Design the side member of a small kit car, two per car, 60,000 a year. It belongs to a set with 10 mm hole spacing, 10 mm thick members and 7.8 mm holes that take 7.88 mm pegs. Datum: the member's centre, x forward, y up.

- Front: it must plug straight into the next frame, whose rear face lies at x = 75 and has 7.8 mm holes, 7.2 mm deep, at y = ±20.
- Rear: a rod is pegged to its end face at x = -75, y = -10. Two cross rods are pegged to its inner side at x = -70, y = ±20.
- Top: other pieces plug into its outer side at x = 50 and x = -20, y = 20.

It carries half of the car's 3.7 N between axles 210 mm apart. Wheels turn 11.5 mm outside it. Children pull it apart by hand, indoors.

The neighbours set a body 150 × 50 × 10 mm on the grid. Load is slight: 1.9 × 210 / 4 = 100 N·mm at most, or 2.5 N of pull in one and of push in the other of two rails 40 mm apart. So the middle can be an open window of 130 × 30 mm, which saves plastic.

I mould it in ABS, stiff and cheap. Thirty-one cross holes line the two rails and the rear end, and five end holes open in the rear face.

Two hollow studs at the front corners, 6 mm long, plug into the next frame without loose pegs. Each measures 7.88 mm one way and 7.76 mm the other, so its tube can bend as it enters. The front bar has no cross holes. Its three end holes run right through to the window, and each stud's bore continues 9 mm into the corner, so no thick lump is left to sink.

The model, in build123d:

```python
"""Long frame."""

from functools import cache
from math import radians, tan
from build123d import *

PITCH = 10  # hole spacing, and the section of every rod
DRAFT = 0.6
HOLE = 7.8
LEAD_IN = 0.3
LAND, RELIEF = 1.4, 0.06  # a cross hole is straight this far from its middle, then opens by this much a side for draft
GRIP = 0.08  # interference of pegs, studs and hubs; each yields to it, and goes on and off with 10 to 35 N
PEG = HOLE + GRIP
PEG_BORE = 5.4
PEG_REACH = 7  # into each of the two pieces
STUD_REACH, STUD_OVAL = 6, 0.12  # a stud is this much narrower one way, so that its tube bends in the hole
END_HOLE_DEPTH = PEG_REACH + 0.2
DIMPLE, DIMPLE_DEPTH, DIMPLE_OFFSET = 1.6, 2.5, 3.2  # coring between the holes
FRAME_ROWS = 5
LONG_FRAME = 15
PLAY = 0.1  # end play of what turns
PIVOT_HEAD = 8.5
PIVOT_SINK = 1.6


def row(count):
    """Hole centres of a row, about its middle."""
    return [(k - (count - 1) / 2) * PITCH for k in range(count)]


def turned(*outline):
    """A body of revolution about Z from (radius, height) corners."""
    with BuildPart() as body:
        with BuildSketch(Plane.XZ):
            with BuildLine():
                Polyline(*outline, close=True)
            make_face()
        revolve(axis=Axis.Z)
    return body.part


@cache
def through_hole():
    r, h = HOLE / 2, PITCH / 2
    upper = [(r, LAND), (r + RELIEF, h - LEAD_IN), (r + LEAD_IN, h), (0, h)]
    return turned(*[(x, -z) for x, z in upper[::-1]], *upper)


@cache
def end_hole(depth=END_HOLE_DEPTH):
    """A peg hole with its mouth at z = 0; at the rear it opens into the first cross hole, at the front into the window."""
    r = HOLE / 2
    return turned((0, -depth), (r, -depth), (r, -LEAD_IN), (r + LEAD_IN, 0), (0, 0))


@cache
def stud(draft=0.0, reach=STUD_REACH):
    """A hollow peg that stands on z = 0 and grips along Y. With draft it has the peg's size where a cross hole's land begins."""
    r, bore, slope = PEG / 2, PEG_BORE / 2, tan(radians(draft))
    with BuildPart() as part:
        for z in (-0.4, reach):
            grow = (PITCH / 2 - LAND - z) * slope
            with BuildSketch(Plane.XY.offset(z)):
                Ellipse(r + grow, r + grow - STUD_OVAL / 2, rotation=90)
        loft()
        add(turned((0, -0.4), (r + 1, -0.4), (r + 1, reach - 1.4), (r - 0.4, reach), (bore + 0.07, reach), (bore, 0), (0, 0)), mode=Mode.INTERSECT)
    return part.part


def pivot_hole():
    """A cross hole with a seat for the pivot pin's head."""
    r, h, head = HOLE / 2, PITCH / 2, PIVOT_HEAD / 2 + PLAY
    return turned((0, -h), (r + LEAD_IN, -h), (r + RELIEF, LEAD_IN - h), (r, -LAND), (r, LAND), (r + RELIEF / 2, h - PIVOT_SINK),
                  (head, h - PIVOT_SINK), (head + 0.02, h), (0, h))


def corner_core():
    # carries a stud's bore on into the solid corner behind it
    return turned((0, 1 - PITCH), (PEG_BORE / 2 - 0.2, 1 - PITCH), (PEG_BORE / 2, 0), (0, 0))


@cache
def dimples():
    """The two pairs of core holes between two neighbours of a row along X."""
    with BuildPart() as cores:
        for face in (Plane.XY, Plane.XY.rotated((180, 0, 0))):
            with BuildSketch(face.offset(PITCH / 2)):
                with Locations((0, DIMPLE_OFFSET), (0, -DIMPLE_OFFSET)):
                    Circle(DIMPLE / 2)
            extrude(amount=-DIMPLE_DEPTH, taper=1)
    return cores.part


def end_plane(x, y=0):
    """The end face of a rod or frame at x, looking outward."""
    return Plane((x, y, 0), x_dir=(0, 0, 1), z_dir=(x, 0, 0))


holes = LONG_FRAME
studs = True
blank_end = True
pivot = False

xs, ys, half = row(holes), row(FRAME_ROWS), holes * PITCH / 2
drilled = xs[:-1] if blank_end else xs
columns = [xs[0]] if blank_end else [xs[0], xs[-1]]
corners = (ys[0], ys[-1])
bearings = [(xs[0], 0)] if pivot else []
with BuildPart() as part:
    with BuildSketch():
        Rectangle(2 * half, FRAME_ROWS * PITCH)
    extrude(amount=PITCH / 2, both=True, taper=DRAFT)
    with BuildSketch():
        Rectangle(2 * half - 2 * PITCH, (FRAME_ROWS - 2) * PITCH)
    extrude(amount=PITCH / 2, both=True, taper=-DRAFT, mode=Mode.SUBTRACT)
    with Locations(*[(x, y) for x in drilled for y in ys if (y in corners or x in columns) and (x, y) not in bearings]):
        add(through_hole(), mode=Mode.SUBTRACT)
    if pivot:
        with Locations(*bearings):
            add(pivot_hole(), mode=Mode.SUBTRACT)
    with Locations(*[(x - PITCH / 2, y) for x in drilled[1:] for y in corners], *[Pos(x, y - PITCH / 2) * Rot(Z=90) for x in columns for y in ys[1:]]):
        add(dimples(), mode=Mode.SUBTRACT)
    with Locations(*[end_plane(-half, y) for y in ys if y or not pivot]):
        add(end_hole(), mode=Mode.SUBTRACT)
    with Locations(*[end_plane(half, y) for y in (ys[1:-1] if studs else ys)]):
        add(end_hole(PITCH + 1 if blank_end else END_HOLE_DEPTH), mode=Mode.SUBTRACT)
    if studs:
        with Locations(*[end_plane(half, y) for y in corners]):
            add(stud())
            if blank_end:
                add(corner_core(), mode=Mode.SUBTRACT)

result = part.part
```
